Inside a battery-powered guitar pedal, this piece keeps solder pins and loose 9 V leads from touching the bare metal floor of the box. The floor is flat over 95 × 52.8 mm; the pins end 7.5 mm above it, and at one end a battery 26.5 mm high stands on the piece under a rib that is 27.2 mm above the floor. It must stay put when the floor, which is also the lid, is taken off for a new battery, and 20,000 are needed a year.

Nine volts need hardly any thickness of insulation; handling and headroom decide it. Battery and rib leave 27.2 − 26.5 = 0.7 mm, so I use polyester film 0.25 mm thick, which keeps 0.45 mm free above the battery.

The sheet is 93 × 52 mm. That covers nearly all of the flat floor and leaves 1 mm at each end and 0.4 mm at each side, so its edges don't ride up the rounded borders. The corners have a 2 mm radius, which leaves no sharp point to lift.

It is bought with an adhesive back and cut on a steel-rule die. The glue holds it to the lid when the battery is changed, and no hole or clip is needed.

The model, in CadQuery:

```python
"""Insulating sheet."""

import cadquery as cq

sheet_l, sheet_w, sheet_t, cut_r = 93, 52, 0.25, 2
x = sheet_l
y = sheet_w
thickness = sheet_t

result = (
    cq.Workplane("XY")
    .rect(x, y)
    .extrude(thickness)
    .edges("|Z")
    .fillet(cut_r)
)
```
